A robot's turret has to turn about 182° each way and then stop. A dog under the turret pushes this piece along a fixed rod until it meets a rubber ring. Measure from the middle of the rod's axis, which lies level, 174 mm from the turret's axis and square to that radius.

- Rod: 25 mm.
- Rubber rings: 48 mm outside, with inner faces 49 mm each side of the middle. The piece must travel 29 mm to reach either.
- Pocket in the base: 56 mm wide, floor 29 mm below the axis, rim 26 mm above.
- Dog: 20 mm wide, underside 29.5 mm above the axis. It runs in a groove between radii of 150 and 207 mm, with its roof 39.5 mm above.

The hit is estimated at 60 kN. Grit and old grease get in. One per robot, 1,500 a year.

The piece is a simple profile that takes a heavy blow, so it is flame cut from 40 mm S690QL plate, drilled, milled underneath, tumbled and blackened. A flame-cut edge strays by about 1 mm, but the piece has only 0.5 mm under it, so with its underside left as cut it could jam on the pocket's floor. The underside is therefore cut with 3 mm to spare, the hole drilled 38 mm from the nose's top, and the underside then milled to 28.5 mm below the hole's axis. The nose's top and the underside can each stray by 1 mm, which still leaves 3 - 2 = 1 mm to mill.

Its body is 40 mm long along the rod, which gives the 29 mm of travel to either ring. It stands 0.5 mm off the pocket's floor, which keeps it from rolling round the rod. The blow lands about 34 mm above the axis and tips the piece with 60,000 × 34 = 2.0 kN m. The floor doesn't catch that: the hole binds on the rod once the lower edge has dropped 20 × 0.25 / 40 = 0.13 mm, so the rod takes it and must be sized for it. Above the body a nose 24 mm wide rises to 38 mm, 1.5 mm under the groove's roof, so the dog meets it over about 8 mm of height.

At the nose's root the shear is 60,000 / (24 × 40) = 63 MPa. With a lever of 10 mm the bending is 600,000 / (40 × 24² / 6) = 156 MPa, well under even the 345 MPa at which S355 of this thickness yields, if the dog bears on the whole 40 mm. But the dog swings round the turret's axis, so at the ring its flank stands 2° or more to the nose's and bears on the outer edge, up to 20 mm from the middle. That twist adds 1,200,000 / (0.236 × 40 × 24²) = 221 MPa of shear, and together they make √(156² + 3 × 221²) = 413 MPa in the middle of the flank. On the nose's outer face the twist's shear is 0.83 × 221 = 183 MPa, to which the blow's own adds 1.5 × 62.5 = 94 MPa, and that makes √3 × 277 = 480 MPa. In S355 the nose could yield, so the plate is S690QL, whose yield of 690 MPa is 1.4 times the worst of these. The rod takes this twist of 1.2 kN m too, square to the tipping, so it must be sized for √(2.04² + 1.2²) = 2.4 kN m in all. Radii of 4 mm ease the inner corners. The rod hole is 25.25 mm, loose enough to slide when dirty.

The part in build123d (millimetres):

```python
"""S stop block.

x runs along the rod, y up and z away from the turret's axis. The middle of the rod's axis is at (0, 141, 20).
"""

import math
from collections import namedtuple
from build123d import *

Skim = namedtuple("Skim", "name side level outline height walled walls_only", defaults=(4, False, False))  # a machined flat
Bore = namedtuple("Bore", "name side level d depth at cored lead fit", defaults=((0, 0), 0, 0, False))
Holes = namedtuple("Holes", "name side level points d depth kind head sink", defaults=("clear", 0, 0))  # clear, tapped or reamed
Break = namedtuple("Break", "name side level size", defaults=(0.4,))  # the square edges round the flats on one level are broken; up to 0.4 this is not drawn
Sheet = namedtuple("Sheet", "thickness outline holes flaps", defaults=((), ()))


def corners(*points):
    """The outline of an anticlockwise polygon (u, v, corner radius)."""
    circles = []
    for before, (u, v, r), after in zip(points[-1:] + points[:-1], points, points[1:] + points[:1]):
        a, b = (Vector(p[0] - u, p[1] - v).normalized() for p in (before, after))
        centre = Vector(u, v) + (a + b) * (r / abs(a.cross(b).Z))
        circles.append((centre.X, centre.Y, math.copysign(r, b.cross(a).Z)))
    return circles


PITCH = {3: 0.5, 4: 0.7, 5: 0.8, 6: 1, 8: 1.25, 10: 1.5, 12: 1.75, 16: 2}
DRUM_TOP = 168
S_STOP = (174, 141)
S_STOP_HALF = 20
S_STOP_TOP = DRUM_TOP - 1
S_STOP_FLOOR = 112
S_NOSE_HALF = 12
S_NOSE_TOP = 179
S_STOP_ROD = (25, 216)
# Flame cut from S690QL plate. The underside is cut with some to spare, and milled to its level once the hole is drilled
S_BLOCK_UNDER, S_BLOCK_SPARE = S_STOP_FLOOR + 0.5, 3
S_BLOCK_SIDE = [(S_STOP_HALF, S_BLOCK_UNDER - S_BLOCK_SPARE, 2), (S_STOP_HALF, S_STOP_TOP - 2, 3), (S_NOSE_HALF, S_STOP_TOP - 2, 4), (S_NOSE_HALF, S_NOSE_TOP, 1)]
S_STOP_BLOCK = Sheet(40, corners(*S_BLOCK_SIDE, *((-u, v, r) for u, v, r in S_BLOCK_SIDE[::-1])))
S_STOP_BLOCK_CUTS = [
    Holes("rod", "+X", S_STOP_HALF, [(S_STOP[1], S_STOP_BLOCK.thickness / 2)], S_STOP_ROD[0] + 0.25, 2 * S_STOP_HALF + 5),
    Skim("underside", "-Y", S_BLOCK_UNDER, corners((-25, -5, 3), (25, -5, 3), (25, 45, 3), (-25, 45, 3)), S_BLOCK_SPARE + 1),
]


def point(side, level, u=0, v=0):
    return Vector({"X": (level, u, v), "Y": (u, level, v), "Z": (u, v, level)}[side[-1]])


def outward(side):
    return -1 if side[0] == "-" else 1


def spot(side, level, u=0, v=0):
    """A place on a face, with z out of it and x along u."""
    return Plane(point(side, level, u, v), x_dir=point(side, 0, 1), z_dir=point(side, outward(side))).location


def spots(side, level, points):
    return [spot(side, level, *p) for p in points]


def arcs(outline):
    """Start, middle and end of the arc that each circle gives to an outline."""
    normals = [math.atan2(b[1] - a[1], b[0] - a[0]) - math.acos((a[2] - b[2]) / math.dist(a[:2], b[:2])) for a, b in zip(outline, outline[1:] + outline[:1])]
    out = []
    for (u, v, r), first, last in zip(outline, normals[-1:] + normals[:-1], normals):
        turn = (last - first) % math.tau if r > 0 else -((first - last) % math.tau)
        out.append([(u + r * math.cos(first + f * turn), v + r * math.sin(first + f * turn)) for f in (0, 0.5, 1)])
    return out


def rim(outline, side="Z", level=0):
    if len(outline) == 1:
        return Wire.make_circle(outline[0][2], Plane(spot(side[-1], level, *outline[0][:2])))
    bends = [[point(side, level, *p) for p in arc] for arc in arcs(outline)]
    edges = []
    for bend, following in zip(bends, bends[1:] + bends[:1]):
        if (bend[0] - bend[2]).length > 1e-5:
            edges.append(Edge.make_three_point_arc(*bend))
        edges.append(Edge.make_line(bend[2], following[0]))
    return Wire(edges)


def prism(outline, side, start, end, holes=()):
    return Solid.extrude(Face(rim(outline, side, start), [rim(h, side, start) for h in holes]), point(side, end - start))


def spun(points):
    """A body of revolution about z through (radius, z)."""
    return Solid.revolve(Face(Wire.make_polygon([(r, 0, z) for r, z in points])), 360, Axis.Z)


def drilled_depth(holes):
    return holes.depth + {"clear": 0, "reamed": 1, "tapped": 2 * PITCH.get(holes.d, 0)}[holes.kind]


def cutters(cuts):
    """What the flats, bores and holes of a list take away."""
    solids = []
    for cut in (c for c in cuts if not isinstance(c, Break)):
        if isinstance(cut, Skim):
            solids.append(prism(cut.outline, cut.side, cut.level, cut.level + outward(cut.side) * cut.height))
            continue
        r = cut.d / 2
        if isinstance(cut, Bore):
            mouth = [(r, -cut.lead), (r + cut.lead + 0.2, 0.2)] if cut.lead else [(r, 0.2)]
            solids.append(spot(cut.side, cut.level, *cut.at) * spun([(0, -cut.depth), (r, -cut.depth), *mouth, (0, 0.2)]))
            continue
        core = r - {"clear": 0, "reamed": 0.1, "tapped": PITCH.get(cut.d, 0) / 2}[cut.kind]
        floor = [(0, -drilled_depth(cut) - core * math.tan(math.radians(20))), (core, -drilled_depth(cut))]
        wall = [(core, -cut.depth), (r, -cut.depth)] if core < r else []
        mouth = [(r, 0), (cut.head / 2, 0), (cut.head / 2, cut.sink + 0.2), (0, cut.sink + 0.2)] if cut.head else [(r, 0.2), (0, 0.2)]
        hole = spun(floor + wall + mouth)
        solids += [place * hole for place in spots(cut.side, cut.level, cut.points)]
    return solids


def bend_radius(thickness):
    return thickness * (1 if thickness < 4 else 1.5)


def flap_frame(flap, thickness):
    """Where a flap lies on its parent once bent, and the line that it is bent about."""
    edge = Rot(0, 0, flap.heading) * Pos(flap.reach, 0, 0)
    centre = thickness + bend_radius(thickness) if flap.angle > 0 else -bend_radius(thickness)
    return edge * Pos(0, 0, centre) * Rot(0, -flap.angle, 0) * Pos(0, 0, -centre), edge, centre


def folded(panel, thickness):
    """A sheet on z = 0 with its flaps and the bends between."""
    solids = [prism(panel.outline, "Z", 0, thickness, panel.holes)]
    for flap in panel.flaps:
        frame, edge, centre = flap_frame(flap, thickness)
        v0, v1 = flap.outline[0][1], flap.outline[-1][1]
        root = Face(Wire.make_polygon([(0, v0, 0), (0, v1, 0), (0, v1, thickness), (0, v0, thickness)]))
        solids.append(edge * Solid.revolve(root, abs(flap.angle), Axis((0, 0, centre), (0, -flap.angle, 0))))
        solids += [frame * s for s in folded(flap, thickness)]
    return solids


sheet = S_STOP_BLOCK
cuts = S_STOP_BLOCK_CUTS

with BuildPart() as part:
    add(folded(sheet, sheet.thickness))
    if cuts:
        add(cutters(cuts), mode=Mode.SUBTRACT)

result = part.part
```
